This is the standing half of a pair of grinding discs in a hand mill for dry maize. Take the mounting face on the body as datum.

- Body: a round recess 80 mm wide and 3 mm deep, with a lip round it out to 97 mm. Three M5 tapped holes lie on a 30 mm radius, 120° apart, for countersunk screws with 11.2 mm heads. Grain arrives through a 42 mm bore.
- Auger: its 41 mm flight reaches through the middle.
- Turning disc: 92 mm across, on the same axis. It turns anticlockwise, seen by someone facing this disc's teeth. It meets this disc's face 8 mm from the datum and backs off up to 2.5 mm. Its face is flat outside 74 mm and dished 2.5 mm inside.

Kernels are up to 12 mm long and must leave as anything from 2 mm pieces to fine meal. A jam puts 30 N·m on the disc, and forced setting 1,500 N. It is washed wet and touches food. We need 50,000 a year.

Teeth that stay sharp and don't rust call for hardened stainless 420. Cutting 240 furrows in each of 50,000 discs would cost too much, so the disc is investment cast with its teeth and countersinks. Only the back and the tooth tops are ground.

The face mirrors its partner: a flat band outside 74 mm, and a 2.5 mm dish down to a 43 mm eye, which clears the flight. Fifteen deep furrows seize whole kernels, 45 shallower ones cut the pieces, and 90 fine teeth make meal. Another 90 short notches at the rim let it out. Each main furrow has one steep flank that bites, and is skewed so that it crosses the partner's furrows like scissors.

The flat band stands 8 mm in front of the back, which sits in the recess. The rim is only 4.5 mm thick and so clears the body's lip by 0.5 mm. The screw heads lie 2.5 mm below the flat band, out of the partner's way. In a jam each screw carries 30 / 0.03 / 3 = 333 N.

CAD program (CadQuery, mm):

```python
"""Fixed disc."""

import math
import cadquery as cq

BLEND = 3
GRIND = 0.3
RECESS_D = 80
DISC_D = 92
FIXED_T = 8
RIM_T = 4.5
BAND_D = 74
EYE_D = 43
DISH = 2.5
BREAKERS = dict(count=15, inner=(18, 3.7), outer=(32, 1.6), flanks=(0.3, 2.2), skew=18, root=0.6)  # seize and crack whole kernels
CUTTERS = dict(count=45, inner=(28, 1.9), outer=(36.5, 1.2), flanks=(0.3, 1.6), skew=8, root=0.5)
TEETH = dict(count=90, inner=(34.5, 0.9), outer=(44, 0.3), flanks=(0.4, 1.7), skew=8)  # grow shallower toward the outlet
RIM_TEETH = dict(count=90, inner=(43.5, 0.1), outer=(46.5, 1.6), flanks=(0.9, 0.9), skew=0)  # shed the finished meal
SCREW_HEAD_D = 11.2
SCREW_R = 30
SCREW_SUNK = 2.5
SCREW_HOLE = 5.8
SINK_D = 12
SINK_DEEP = SCREW_SUNK - (SINK_D - SCREW_HEAD_D) / 2
SCREW_PLACES = [(SCREW_R * math.sin(math.radians(a)), -SCREW_R * math.cos(math.radians(a))) for a in (0, 120, 240)]


def dish(radius):
    """How far a disc's face lies under its flat band."""
    return DISH * min(max((BAND_D - 2 * radius) / (BAND_D - EYE_D), 0), 1)


def furrows(count, inner, outer, flanks, skew, root=0):
    """A ring of saw-tooth furrows, for a face that looks up from Z = 0. The steep flank bites, and sweeps the grain outward."""
    start, end = (cq.Vector(radius, 0, -dish(radius) - depth) for radius, depth in (inner, outer))
    turn = math.radians(skew)
    way = cq.Vector(end.x * math.cos(turn), end.x * math.sin(turn), end.z) - start
    high = 2 * GRIND - min(start.z, end.z)
    corners = [start, start + cq.Vector(0, flanks[0] * high, high), start + cq.Vector(0, -flanks[1] * high, high)]
    section = cq.Face.makeFromWires(cq.Wire.makePolygon(corners, close=True))
    if root:
        section = section.fillet2D(root, [min(section.Vertices(), key=lambda v: v.Center().z)])
    vee = cq.Solid.extrudeLinear(section, way)
    return [vee.rotate(cq.Vector(0, 0, 0), cq.Vector(0, 0, 1), 360 * k / count) for k in range(count)]


def disc_casting(back, inside_corner, grind):
    """A dished and toothed disc, face up; back is its section from the dish's inner edge round to the rim."""
    outline = [
        *back,
        (DISC_D / 2, -RIM_T),
        (DISC_D / 2 - 0.3, grind),
        (BAND_D / 2 + grind * (BAND_D - EYE_D) / 2 / DISH, grind),
        (EYE_D / 2, -DISH),
    ]
    section = (
        cq.Sketch()
        .polygon(outline + outline[:1])
        .vertices(cq.selectors.NearestToPointSelector((inside_corner, -RIM_T, 0)))
        .fillet(BLEND)
    )
    disc = cq.Workplane("XZ").placeSketch(section).revolve(360, (0, 0, 0), (0, 1, 0))
    for ring in (BREAKERS, CUTTERS, TEETH, RIM_TEETH):
        for k in range(3):
            disc = disc.cut(cq.Workplane("XY").newObject(furrows(**ring)[k::3]))
    return disc


grind = 0

back, step = -FIXED_T - grind, RECESS_D / 2 - 2
disc = disc_casting([(EYE_D / 2 - 0.1, back), (step - 1, back), (step, -RIM_T)], step, grind)

result = (
    disc.copyWorkplane(cq.Workplane("XY"))
    .pushPoints(SCREW_PLACES)
    .circle(SINK_D / 2)
    .cutBlind(-SINK_DEEP)
    .copyWorkplane(cq.Workplane("XY", origin=(0, 0, -SINK_DEEP)))
    .pushPoints(SCREW_PLACES)
    .cskHole(SCREW_HOLE, SINK_D, 90)
)
```
